A gripper jaw has two swing arms on one shaft; an air cylinder drives the far one, and this design is for the one that only follows. Origin is the shaft's axis, x outward from the sack, z up.

The shaft is 25 mm and turns the arm through a 6 mm spring pin, 50 mm long. Two round bars of 22 mm, which carry the tines, run parallel to the shaft at (72, −100) and (72, −195) and are fixed in the arm for good. The sack's side comes out to x = 48 between z = −148 and −274, and the arm must stay outside it.

The arm passes on about 41 N m and 360 N of weight. Dust, wash water, woven bags that tear on sharp edges. 800 a year.

The arm is a flat profile, so it is laser cut from 15 mm stainless 304, which welds to the bars and needs no paint beside the sacks.

The hub has 25 mm radius. Its 12.4 mm walls let the 50 mm pin lie wholly inside and give it length to bear on: 41 N m makes 1,640 N on each side of the shaft, about 22 MPa. The plate's 15 mm leaves 4.5 mm on either side of the 6 mm pin hole.

From the hub the profile steps outward round a hollow corner at (50, −108), then runs down past the sack with about 3 mm to spare. It ends in rounds of 22 and 20 mm about the two bars, whose holes are 22.3 mm for easy entry before welding. The shaft bore is cut small and then bored to 25.2 mm, since a laser edge is too rough there. Tumbling rounds the edges for the bags' sake.

CAD program (build123d, mm):

```python
"""Plain arm, drawn flat: X points outward from the sack, Y is the brief's z, and Z runs along the shaft from the middle of the plate."""

import math
from typing import NamedTuple
from build123d import *

class Cut(NamedTuple):
    """Equal machined features at spots on a face whose normal points out of the metal."""
    name: str
    kind: str  # faced, bored, sunk, grooved, backfaced (both sides of a gap), drilled, reamed, tapped (blind) or threaded (through)
    face: Plane
    d: float
    depth: float  # of a faced pad: the height that is cleared over it
    spots: tuple = ((0, 0),)
    pitch: float = 0  # of a fine thread
    cored: float = 0  # the opening that is there beforehand
    edge: float = 0  # the chamfer on a sunk seat whose mouth the hand meets


def polar(r, angle):
    return r * math.cos(math.radians(angle)), r * math.sin(math.radians(angle))


def grid(xs, ys):
    return tuple((x, y) for x in xs for y in ys)


def top(z, x=0, y=0):
    return Plane((x, y, z), (1, 0, 0), (0, 0, 1))


LEAD_IN = 0.8
PITCH = {3: 0.5, 4: 0.7, 5: 0.8, 6: 1, 8: 1.25, 10: 1.5, 12: 1.75, 16: 2, 20: 2.5, 24: 3}
TAP_LEAD = 3  # pitches drilled beyond a blind thread
DRILL_POINT, REAM_LEAD = 118, 0.5
ROCKER_D = 25
ARM_T = 15
JAW_LEVER = polar(80, 60)
BAR_D = 22
BAR_Y = 72
BAR_Z = (-100, -195)
ARM_HUB_R = 25
PLAIN_ARM = (0, 0, ARM_HUB_R), (50, -108, -30), (BAR_Y, BAR_Z[1], 20), (BAR_Y, BAR_Z[0], 22)
SWING_ARM_CUTS = [Cut("shaft bore", "bored", top(ARM_T / 2), ROCKER_D + 0.2, ARM_T, cored=ROCKER_D - 0.6),
                  Cut("cross pin", "drilled", Plane((-ARM_HUB_R, 0, 0), (0, 1, 0), (-1, 0, 0)), 6, 2 * ARM_HUB_R + 14),
                  Cut("cylinder pivot", "threaded", top(ARM_T / 2, *JAW_LEVER), 10, ARM_T)]


def tangents(circles):
    """The straight spans of a belt that runs counter-clockwise round circles (x, y, radius)."""
    spans = []
    for (x0, y0, r0), (x1, y1, r1) in zip(circles, (*circles[1:], circles[0])):
        heading = math.atan2(y1 - y0, x1 - x0) - math.asin((r1 - r0) / math.hypot(x1 - x0, y1 - y0))
        out = Vector(math.sin(heading), -math.cos(heading))
        spans.append([Vector(x0, y0) + out * r0, Vector(x1, y1) + out * r1])
    return spans


def belt(circles):
    """The face inside such a belt; a negative radius stands for a hollow corner at that point, filleted."""
    spans = tangents([(x, y, max(r, 0)) for x, y, r in circles])
    for k, (_, _, r) in enumerate(circles):
        if r < 0:
            before, after = ((b - a).normalized() for a, b in (spans[k - 1], spans[k]))
            setback = -r * math.tan(math.radians(before.get_angle(after) / 2))
            spans[k - 1][1], spans[k][0] = spans[k - 1][1] - before * setback, spans[k][0] + after * setback
    with BuildLine() as line:
        for (a, b), (c, _) in zip(spans, (*spans[1:], spans[0])):
            Line(a, b)
            if (c - b).length > 1e-6:
                TangentArc(b, c, tangent=b - a)
    return Face(line.wire())


def peg(face, d, length):
    """A plain cylinder that stands on a face, or goes into it if the length is negative."""
    return Solid.make_cylinder(d / 2, abs(length), face.offset(min(length, 0)))


def spun(points):
    """A closed profile (radius, z) revolved about Z."""
    with BuildPart() as part:
        revolve(Face(Wire.make_polygon([(r, 0, z) for r, z in points])), Axis.Z)
    return part.part


def tap_drill(cut):
    return round(cut.d - (cut.pitch or PITCH[cut.d]), 2)


def cutter(cut):
    """What a feature takes away."""
    r, z = cut.d / 2, -cut.depth
    point = lambda radius, at: [(radius, at), (0, at - radius / math.tan(math.radians(DRILL_POINT / 2)))]
    if cut.kind == "faced":
        return peg(Plane.XY, cut.d, cut.depth)
    if cut.kind == "bored" or cut.edge:
        edge = cut.edge or LEAD_IN
        return spun([(0, 0), (r + edge, 0), (r, -edge), (r, z), (0, z)])
    if cut.kind == "drilled":
        return spun([(0, 0), (r, 0), *point(r, z)])
    if cut.kind == "reamed":
        return spun([(0, 0), (r, 0), (r, z), (r - 0.1, z), *point(r - 0.1, z - REAM_LEAD)])
    if cut.kind == "tapped":
        core = tap_drill(cut) / 2
        return spun([(0, 0), (r, 0), (r, z), (core, z), *point(core, z - TAP_LEAD * (cut.pitch or PITCH[cut.d]))])
    return peg(Plane.XY, cut.d, z)


def machine(cuts):
    """Takes the machined features out of the part that is being built."""
    if cuts:
        add([cut.face.location * Pos(x, y) * tool for cut, tool in zip(cuts, map(cutter, cuts)) for x, y in cut.spots], mode=Mode.SUBTRACT)


def plate(face, circles, thickness, holes=(), windows=(), cuts=(), edge=0):
    """A flat piece: holes are (diameter, spots), windows are outlines, and edge is the chamfer round both faces."""
    with BuildPart() as part:
        with BuildSketch(face):
            add(belt(circles))
            for d, spots in holes:
                with Locations(*spots):
                    Circle(d / 2, mode=Mode.SUBTRACT)
            for window in windows:
                add(belt(window), mode=Mode.SUBTRACT)
        extrude(amount=thickness)
        if edge:
            chamfer([line for side in part.faces().filter_by(face) for line in side.outer_wire().edges()], edge)
        machine(cuts)
    return part.part


outline = PLAIN_ARM
cuts = SWING_ARM_CUTS[:-1]

result = plate(top(-ARM_T / 2), outline, ARM_T, [(BAR_D + 0.3, grid((BAR_Y,), BAR_Z))], cuts=cuts)
```
